A small servo motor needs a plate that closes its rear housing, backs the rear bearing's spring and carries the encoder board. Datum: the housing's rear face, z rearward, and the shaft axis.

- The housing is 60 mm square with recessed corners. Its bearing boss, 39.36 h7, stands 1.3 mm proud and must centre the plate.
- A wave washer, 31 × 36.6, presses rearward with 60 N; its seat lies at z 1.5.
- An encoder hub's 27.6 mm nose turns through the middle. Its 51 mm disc turns from z 7.2.
- Four M3 tie screws at (26.5, 16.5) and every 90°.
- Four M2.5 cover screws pass through to the housing at (16.5, 27) and every 90°.
- Four standoffs with M1.6 studs, 2.5 long, at R28, 25° and every 90°.
- Other encoders: four M2 threads at R21.5 from 0°, four M2.5 at R26 from 60°.
- 3,000 a year.

The plate is flat and full of holes, so it starts as a laser-cut blank of 6061-T6 and needs no tool of its own. Turning then makes the one precise feature, a 39.4 mm recess that fits over the bearing boss with 0.04 mm of nominal play and seats the wave washer.

The thickness is 3 mm. The recess takes 1.5 mm of it, which leaves a 1.5 mm floor behind the washer for its 60 N, and the standoffs' 2.5 mm studs find full thread outside the recess. The disc behind still has 4.2 mm of air.

The bore is 29 mm, 0.7 mm clear of the turning nose all round, and smaller than the washer's 31 mm, so the washer is backed over its whole width. Tie screws get 3.4 mm holes. The cover's screws get 4.2 mm, since they thread into the housing and only pass the plate.

The model, in build123d:

```python
"""End plate."""

import math
from build123d import *

FRAME = 60
FLAT = 39  # width of each side between the corner recesses
RECESS_R = 5.5
EDGE_R = 1
PLATE_Z, PLATE_T = 87, 3
TIE_AT = (26.5, 16.5)  # one tie screw; the others are turned by 90
SPARE_AT = (16.5, 27)  # one hole for a rear cover, whose M2.5 screws pass the encoder board's rim
M3_CLEAR = 3.4
SHAFT_CHAMFER = 0.3
REAR_BEARING_W = 7
REAR_BEARING_Z = 80.3
WAVE_H = 1.2
WAVE_Z = REAR_BEARING_Z + REAR_BEARING_W
PLATE_BORE = 29
PLATE_RECESS_D = 39.4
PLATE_RECESS_H = WAVE_Z + WAVE_H - PLATE_Z
SPARE_D = 4.2
INNER_TAPS_R, OUTER_TAPS_R, OUTER_TAPS_ANGLE = 21.5, 26, 60  # M2 and M2.5, for other encoders
PILLAR_R, PILLAR_ANGLE = 28, 25
ABOVE = (Align.CENTER, Align.CENTER, Align.MIN)


def polar(radius, angle):
    return radius * math.cos(math.radians(angle)), radius * math.sin(math.radians(angle))


def quartered(x, y):
    """A point and its three copies round the axis."""
    return [(x, y), (-y, x), (-x, -y), (y, -x)]


def frame_outline(z):
    """The square with its four corner recesses, which clear the mounting screws."""
    with BuildSketch(Plane.XY.offset(z), mode=Mode.PRIVATE) as outline:
        Rectangle(FRAME, FRAME)
        with GridLocations(FRAME, FRAME, 2, 2):
            RectangleRounded(FRAME - FLAT, FRAME - FLAT, RECESS_R, mode=Mode.SUBTRACT)
        fillet([v for v in outline.vertices() if max(abs(v.X), abs(v.Y)) > FRAME / 2 - 0.01], EDGE_R)
    return outline.sketch


PILLARS = quartered(*polar(PILLAR_R, PILLAR_ANGLE))
INNER_TAPS = quartered(INNER_TAPS_R, 0)
OUTER_TAPS = quartered(*polar(OUTER_TAPS_R, OUTER_TAPS_ANGLE))

with BuildPart() as plate:
    extrude(frame_outline(0), PLATE_T)
    Cylinder(PLATE_RECESS_D / 2, PLATE_RECESS_H, align=ABOVE, mode=Mode.SUBTRACT)
    chamfer(plate.faces().sort_by(Axis.Z)[0].inner_wires()[0].edges(), SHAFT_CHAMFER)
    Hole(PLATE_BORE / 2)
    for spots, d in ((quartered(*TIE_AT), M3_CLEAR), (quartered(*SPARE_AT), SPARE_D), (PILLARS, 1.6), (INNER_TAPS, 2), (OUTER_TAPS, 2.5)):
        with Locations(*spots):
            Hole(d / 2)

result = plate.part
```
